- Closes the end of a horizontal oil tank and carries the motor and pump inside it.
- Datum: the tank's axis.
- Tank flange: 470 mm outside, 393.7 mm bore, twelve M8 studs on a 442 mm circle, with a flat rubber gasket between.
- Motor: flange 284 mm across, four M12 bolts on a 250 mm circle, put in from outside with a bonded seal under each head. Motor and pump weigh 73 kg, centred about 0.29 m inside; double this for hoisting.
- Oil lines: four returns, one pump outlet and one compensator line, all M14 × 1.5 with 10 mm of thread. One M20 × 1.5 electrical connector.
- The tank must bleed and drain completely through M14 × 1.5 plugs.
- Inside pressure is up to 0.7 bar above the sea around it.
- One a year.

Everything that needs service hangs on this plate, so motor, pump and lines come out together when the studs' nuts are undone. With the plate they weigh 90 kg, so the drained tank is first stood on its end, and the lid is hung from a hoist by two lifting lugs, held by M14 × 1.5 bolts in the bleed and drain holes. It is a flat 12.7 mm disc of S235, 470 mm across to match the flange.

At 0.7 bar the plate sees 1.24 × 0.07 × (221/12.7)² = 26 MPa. The motor set adds 73 × 9.81 × 0.29 × 2 = 415 N m. Even if the lowest stud alone held that, 456 mm below the lid's top edge, it would pull only 0.9 kN. Strength would allow a thinner plate, but the M14 fittings need 10 mm of thread, and 12.7 mm gives that without welded bosses.

The line ports and the connector stand on a 345 mm circle, between the motor's flange and the tank's bore. The bleed and drain holes lie farther out, 186 mm above and below the axis, so their edges come within 4 mm of the bore and little air or oil stays behind. With the tank level that is still about a quarter of a litre, which isn't complete; tipped by 3°, with the lid's end up to bleed and down to drain, it keeps only some 10 cm³. The disc is laser-cut, tapped and painted, with its threads masked.

CAD program (build123d, mm):

```python
"""Tank lid. Z is the tank's axis and points out of the tank, from the face on the gasket; Y points up."""

import math
from build123d import *

T13 = 12.7
CLEAR = {3: 3.4, 5: 5.5, 6: 6.6, 8: 9, 10: 11, 12: 13.5, 16: 17.5, 22: 24, 32: 34}
TANK_RIM = 470
TANK_PCD = 442
TANK_BOLTS = 12
TANK_PORT_PCD, TANK_PORTS, TANK_PORT_TURN, TANK_PLUGS = 345, 12, 15, [(0, 186), (0, -186)]  # bleed and drain
TANK_MOTOR_PCD = 250
PLUG_D = 20


def polar(radius, angle):
    return radius * math.cos(math.radians(angle)), radius * math.sin(math.radians(angle))


def ring(diameter, count, start=0):
    return [polar(diameter / 2, start + 360 * k / count) for k in range(count)]


def punched(points, diameter):
    with Locations(*points):
        Circle(diameter / 2, mode=Mode.SUBTRACT)


TANK_RING = ring(TANK_PORT_PCD, TANK_PORTS, TANK_PORT_TURN)
TANK_RETURNS, (TANK_FEED, TANK_BREATHER, TANK_LEAD) = TANK_RING[3:10:2], [TANK_RING[k] for k in (8, 10, 11)]

with BuildPart() as part:
    with BuildSketch():
        Circle(TANK_RIM / 2)
        punched(ring(TANK_PCD, TANK_BOLTS), CLEAR[8])
        punched(ring(TANK_MOTOR_PCD, 4), CLEAR[12])
        punched([*TANK_RETURNS, TANK_FEED, TANK_BREATHER, *TANK_PLUGS], 14)
        punched([TANK_LEAD], PLUG_D)
    extrude(amount=T13)

result = part.part
```
